We need the piece that lets a child's thumb work a slide switch inside a toy's body. 120,000 a year, indoor use.

Datum: centre of the switch lever's tip, switched off; x along the travel, y outward, z up. The lever is 4 wide (x) and 3 high, and stands out 4 from the switch's face at y = -4. It travels to x = +4.

The body's wall lies from y = 10.75 to 12.75. Its window runs from x = -1.9 to 5.9 and z = -1.55 to 1.85. Beyond x = 3.2 the wall curves inward, with an inside radius of 14.

Just inside the wall, the lower shell has a groove open at the top: x = -9.4 to 7.0, y = 8.3 to 9.9, from z = -1.55 down to -4.7. Use it for guidance. The thumb pushes outside the wall, well off the lever's line, and the piece must not cock or jam.

The thumb and the lever push on opposite sides of the groove, so the piece wants to turn. A long flange prevents that. It is 1.4 mm thick, and its 12 mm long skirt reaches down into the groove with 0.1 mm of play each side. That limits the tilt to 0.2/12, about 1 degree.

A 3 x 3 mm stub passes through the window and stands 3 mm out of the wall, with its upright outer edges rounded by 0.5. At the inner end, a 6.4 x 5 mm block holds a socket 0.06 mm smaller than the lever, for a light press fit.

The flange's right end runs toward the curved wall when switched on, so its corner is bevelled 2 x 0.6 mm. The skirt's lower edges are chamfered to find the groove. ABS, injection moulded, suits the small loads, and a side core forms the socket.

The model, in FreeCAD:

```python
"""Switch slider. A stub with a long flange that runs in the lower shell's groove and keeps it square, and a socket for the switch's lever.
x and z start at the brief's datum, but y starts at the toy's middle: the lever's tip lies at y = 35 here."""

import FreeCAD as App
import Part
from FreeCAD import Vector

AXLE_Z = 35
SEAM_Z = AXLE_Z
SWITCH_H = 8
SWITCH_TRAVEL = 4
SWITCH_LEVER = (4, 3)
STUB_AT, STUB_W, STUB_END = 37.8, 3, 50.7  # the slider's stub, switched off
SWITCH_AT = (STUB_AT + SWITCH_TRAVEL / 2, 23, SEAM_Z + STUB_W / 2 + 0.05)
SOCKET_Y = (SWITCH_AT[1] + SWITCH_H + 1, SWITCH_AT[1] + SWITCH_H + 4)
FLANGE_X = (-9.2, 3.8)
FLANGE_Y = (43.4, 44.8)
FLANGE_Z = -4.5
FLANGE_BEVEL = (2, 0.6)  # along and across its right end, which runs into the body's rounded corner


def box(x0, x1, y0, y1, z0, z1):
    """A box between two limits on each axis."""
    return Part.makeBox(x1 - x0, y1 - y0, z1 - z0, Vector(x0, y0, z0))


def around(centre, width):
    return centre - width / 2, centre + width / 2


stub = box(*around(0, STUB_W), SOCKET_Y[0] + 1, STUB_END, *around(0, STUB_W))
end_edges = [e for e in stub.Edges
             if abs(e.CenterOfMass.y - STUB_END) < 1e-4 and abs(e.CenterOfMass.z) < 1e-4
             and abs(e.CenterOfMass.x) > 1e-4]
stub = stub.makeFillet(0.5, end_edges)
flange = box(*FLANGE_X, *FLANGE_Y, *around(0, STUB_W))

skirt = box(FLANGE_X[0], FLANGE_X[1] - 1, *FLANGE_Y, FLANGE_Z, -STUB_W / 2)
skirt = skirt.makeChamfer(0.4, [e for e in skirt.Edges if abs(e.CenterOfMass.z - FLANGE_Z) < 1e-4])

x, y = FLANGE_X[1], FLANGE_Y[1]
bevel = Part.Face(Part.makePolygon([
    Vector(x - FLANGE_BEVEL[0], y, FLANGE_Z),
    Vector(x, y - FLANGE_BEVEL[1], FLANGE_Z),
    Vector(x, y, FLANGE_Z),
    Vector(x - FLANGE_BEVEL[0], y, FLANGE_Z),
])).extrude(Vector(0, 0, STUB_W / 2 - FLANGE_Z))

socket = box(-3.2, 3.2, SOCKET_Y[0], SOCKET_Y[1] + 1.2, -2.5, 2.5)
lever = box(*around(0, SWITCH_LEVER[0] - 0.06), *SOCKET_Y, *around(0, SWITCH_LEVER[1] - 0.06))

slider = stub.multiFuse([flange, skirt]).removeSplitter()
slider = slider.cut(bevel).fuse(socket).cut(lever)

result = slider.removeSplitter()
Part.show(result)
```
